In a motor spindle running at 80,000 rpm, filtered cooling air comes forward out of the motor and must mostly go past the front bearings, not through them, while the stator's loose leads must stay off the turning parts. One stationary part is to do both, and to pass 30 N of drilling thrust from the rear face of the bearings' outer ring (16 mm outside, 14.2 mm inside) to the housing; we need 1,500 a year. Measured back from that face, the 16 mm housing bore ends at 0.8 mm in a shoulder that opens to 14.4 mm, and to 18 mm from 2.2 mm on; an 11 mm lock ring spins from 0 to 5 mm, the winding begins at 6.1 mm, and four air grooves of 4 mm diameter, centred 7.15 mm off the axis, leave 13 mm² outside the bearings.

A flanged tube does both jobs. Its 11.12 mm bore runs 0.06 mm off the lock ring, a leak of π × 11.06 × 0.06 = 2.1 mm² against 13 mm² in the grooves, so most of the air takes the grooves.

The tube is 5.3 mm long. It covers the whole spinning ring, and stops 0.8 mm short of the winding so that air can get out between them. At 12.7 mm outside it passes the 14.4 mm opening and leaves 2.65 mm around it for the leads.

The 0.8 mm flange fills the space between bearing and shoulder and is clamped there. Its 15.98 mm rim has 0.01 mm a side in the bore, so the tube cannot shift far enough to touch the ring. A small chamfer clears the shoulder's corner. About 20 mm² of shoulder is left between the grooves, so thrust presses with only 30 / 20 = 1.5 MPa.

Nothing rubs, so free-cutting stainless 303 needs no hardening. It is turned, then ground, because the flange's faces must be parallel to keep the bearing square.

The model, in build123d:

```python
"""Bearing guard. Runs close round the lock ring: it turns the air aside into the housing's grooves, and keeps the leads off the shaft."""

from build123d import *

EDGE = 0.3  # usual chamfer
SLIP = 0.02
FRONT_BEARING = JOURNAL_D, FRONT_OD, FRONT_W, _, _ = 8, 16, 4, 2.4, 11
RING_CORNER = 0.15
LOCK_D = 11
GUARD_D, GUARD_BORE, GUARD_L, GUARD_FLANGE = 12.7, LOCK_D + 0.12, 5.3, 0.8


def turned(*outline, mode=Mode.ADD):
    """Revolves an outline of (diameter, z), closed along the axis."""
    with BuildSketch(Plane.XZ) as half:
        Polygon((0, outline[0][1]), *[(d / 2, z) for d, z in outline], (0, outline[-1][1]), align=None)
    revolve(half.sketch, Axis.Z, mode=mode)


def bore(d, start, end):
    turned((d, start), (d, end), mode=Mode.SUBTRACT)


with BuildPart() as guard:
    turned((FRONT_OD - SLIP, 0), (FRONT_OD - SLIP, GUARD_FLANGE - RING_CORNER), (FRONT_OD - 2 * RING_CORNER, GUARD_FLANGE),
           (GUARD_D, GUARD_FLANGE), (GUARD_D, GUARD_L - EDGE), (GUARD_D - 2 * EDGE, GUARD_L))
    bore(GUARD_BORE, 0, GUARD_L)

result = guard.part
```
